A robot's forearm rolls in the elbow and carries the wrist; two nested drive shafts, ø32 outside, turn inside it.

1. Datum: roll axis, X = 0 at the gear's end.
2. Two tapered bearings, bore 70 and 20 wide, end at X15 and X69. A ø90 seal ring fills X69–83; its bore opens to ø82 from X77, to clear a fillet at the root.
3. A gear bolts on at X0 through a 1 mm shim: eight M6 on ø56 from 22.5°, a 6 mm dowel at R28, 0°.
4. The wrist's face is at X487: six M8 threads on ø112 from 30°, a 6 mm dowel at R56, 120°. A ø68 flange projects 4 from it and centres the joint, which must be sealed; four M4 screw heads on the flange stand 4 further, out to R32.5.
5. Worst loads: 1,080 Nm bending at the bearings, 160 Nm twist.
6. A mark under the root, near the elbow, must show roll zero: a 4 mm gauge pin there lines up with one in the bearing housing's underside, at X71.
7. Low mass matters; coolant outside, dry inside. 1,500 a year.

Mass this far out loads every axis behind it, so this is a hollow A356 casting in T6. A gravity die gives a repeatable skin at this volume, and a sand core forms the bulged hollow.

The journal is 70.02 mm, a shrink fit for the bearing cones. It meets the 156 mm root in a turned R6 fillet, where the bore has opened to about 43 mm: 1,080 Nm / 28.8 cm³ = 38 MPa, before the notch effect. At the gear's end the bore is 37 mm, which clears the 32 mm shaft by 2.5 mm all round.

From the root the tube slims to an 88 mm waist with 8 mm walls. Behind the 16 mm thick cuff at its front end it is 96 mm across, so the M8 heads on their 112 mm circle still clear it by 1.5 mm.

A pilot bore takes the wrist's flange, with an O-ring recess at its mouth. A small boss under the root marks zero. A plain cast boss gives the gauge pin no seat, and roll zero can't be set from it; so this one has a reamed 4 mm hole, 8 mm deep and square to its underside, at X125 and Y = 0. The hole ends 11 mm short of the hollow, which stays dry. Both ends are turned, and the holes drilled in a jig.

The model, in CadQuery:

```python
"""Forearm. X runs along the roll axis to the wrist; the gear's end, X = 0 in the brief, is at X = 139 here.

Z is up at roll zero, and angles run from Y toward Z.
"""

import math
import cadquery as cq


def polar(r, angle, centre=(0, 0)):
    return centre[0] + r * math.cos(math.radians(angle)), centre[1] + r * math.sin(math.radians(angle))


def circle_of(d, count, first=0, centre=(0, 0)):
    return [polar(d / 2, first + 360 * k / count, centre) for k in range(count)]


FOREARM = 795
STOCK = 3
LEAD_IN = 0.4
TIGHT = 0.02
O_GROOVE = 1.5  # a cord of 2 on a face is squeezed by a quarter, ISO 3601-2
GAUGE_PIN = 4  # roll is at zero when this pin and the bearing housing's stand in line
NOSE_END = 220
JOURNAL = 70 + 0.02
CROSS_X = -1.5 * (30 + 44)  # where the drive shafts meet the cross shafts
CHEEK_OUT = 58
WRIST_BACK = CROSS_X - CHEEK_OUT
FOREARM_ROOT, FOREARM_END, ROOT_R, WAIST_R, CUFF_R, CUFF_T = NOSE_END + 2, FOREARM + WRIST_BACK, 78, 44, 68, 16
SPIGOT_END = 138
JOURNAL_BORE = 37
SLEEVE_FLANGE = 68
PRELOAD_SHIM = 1
JOURNAL_END = SPIGOT_END + PRELOAD_SHIM
ROOT_FILLET = 6
ROLL_DOWEL, WRIST_DOWEL = (28, 0), polar(56, 120)
WRIST_SCREWS = circle_of(112, 6, 30)
ROLL_SCREWS = circle_of(56, 8, 22.5)


def spun(corners):
    """A body of revolution round X through corners (radius, level) or (radius, level, fillet)."""
    half = cq.Sketch().polygon([(c[1], c[0]) for c in corners + corners[:1]])
    for r, level, radius in (c for c in corners if len(c) == 3):
        half = half.reset().vertices(cq.selectors.NearestToPointSelector((level, r, 0))).fillet(radius)
    return cq.Workplane("XY").placeSketch(half.reset()).revolve(360, (0, 0, 0), (1, 0, 0))


def belt(spots, r, y):
    """The outline, at y, of a belt that runs anticlockwise round circles of radius r at spots (x, z)."""
    normals = [math.degrees(math.atan2(b[1] - a[1], b[0] - a[0])) - 90 for a, b in zip(spots, spots[1:] + spots[:1])]
    outline = cq.Workplane("XZ", origin=(0, y, 0)).moveTo(*polar(r, normals[-1], spots[0]))
    for k, (spot, before, after) in enumerate(zip(spots, normals[-1:] + normals, normals)):
        if k:
            outline = outline.lineTo(*polar(r, before, spot))
        middle = before + (after - before) % 360 / 2
        outline = outline.threePointArc(polar(r, middle, spot), polar(r, after, spot))
    return outline.close().val()


def block(spots, r, levels, widest, draft):
    """A prism along Y on a belt outline. It narrows by draft away from widest."""
    slope = math.tan(math.radians(draft))
    return cq.Workplane(obj=cq.Solid.makeLoft([belt(spots, r - abs(y - widest) * slope, y) for y in levels], True))


def pin_hole(d, start, end):
    """A reamed hole along X, with the drill's point at its end."""
    apex = end + math.copysign(0.3 * d, end - start)
    return spun([(0, start), (d / 2, start), (d / 2, end), (0, apex)])


# Radius and level of the turned faces: the journal, and the cuff from behind to its front edge
back = FOREARM_END - CUFF_T
journal = [(JOURNAL / 2 - LEAD_IN, JOURNAL_END), (JOURNAL / 2, JOURNAL_END + LEAD_IN), (JOURNAL / 2, FOREARM_ROOT, ROOT_FILLET)]
root = [(ROOT_R - LEAD_IN, FOREARM_ROOT), (ROOT_R, FOREARM_ROOT + LEAD_IN)]
cuff = [(WAIST_R + 4, back), (CUFF_R - LEAD_IN, back), (CUFF_R, back + LEAD_IN),
        (CUFF_R, FOREARM_END - LEAD_IN), (CUFF_R - LEAD_IN, FOREARM_END)]

outside = spun([(0, JOURNAL_END), *journal, *root, (ROOT_R, 236, 40), (67, 292, 60), (48, 332, 70),
                (WAIST_R, 580, 60), (WAIST_R + 4, 602), *cuff, (0, FOREARM_END)])
zero_boss = block([(240, -50), (240, -78), (288, -66), (288, -50)], 12, (-15, 0, 15), 0, 4).edges("<Y or >Y").fillet(6)  # zero-mark boss
side_pad = block([(256, -22), (284, -22), (284, -20), (256, -20)], 10, (40, 76), 40, 4).faces(">Y").edges().fillet(3)  # side pad

bore, mouth = JOURNAL_BORE / 2, SLEEVE_FLANGE / 2 - STOCK
room = spun([(0, 85), (bore, 88), (bore, 162), (21, 170), (22, 242, 14), (66, 250, 8), (59, 289, 50), (40, 330, 70), (WAIST_R - 8, 585, 20),
             (mouth, 604), (mouth, FOREARM_END + 50), (0, FOREARM_END + 54)])

pilot_r, groove_r, groove = SLEEVE_FLANGE / 2, (SLEEVE_FLANGE + 5.4) / 2, FOREARM_END - O_GROOVE
pilot = spun([(0, FOREARM_END - 12), (pilot_r, FOREARM_END - 12), (pilot_r, groove - LEAD_IN), (pilot_r + LEAD_IN, groove),
              (groove_r, groove), (groove_r, FOREARM_END - LEAD_IN), (groove_r + LEAD_IN, FOREARM_END), (0, FOREARM_END)])

gear_end = cq.Workplane("YZ", origin=(JOURNAL_END, 0, 0))
gear_screws = gear_end.pushPoints(ROLL_SCREWS).circle(6 / 2).extrude(18)
gear_drills = cq.Workplane("YZ", origin=(JOURNAL_END, 0, 0)).pushPoints(ROLL_SCREWS).circle(5 / 2).extrude(20)
wrist_screws = cq.Workplane("YZ", origin=(FOREARM_END, 0, 0)).pushPoints(WRIST_SCREWS).circle(9 / 2).extrude(-CUFF_T)
gear_dowel = pin_hole(6 - TIGHT, JOURNAL_END, JOURNAL_END + 8).translate((0, *ROLL_DOWEL))
wrist_dowel = pin_hole(6, FOREARM_END, FOREARM_END - 9).translate((0, *WRIST_DOWEL))
roll_zero = pin_hole(GAUGE_PIN, -1, 8).rotate((0, 0, 0), (0, 1, 0), -90 - 14).translate((264, 0, -84.4))  # square to the boss's underside

result = (
    outside.union(zero_boss)
    .union(side_pad)
    .cut(room)
    .cut(pilot)
    .cut(gear_screws)
    .cut(gear_drills)
    .cut(wrist_screws)
    .cut(gear_dowel)
    .cut(wrist_dowel)
    .cut(roll_zero)
)
```
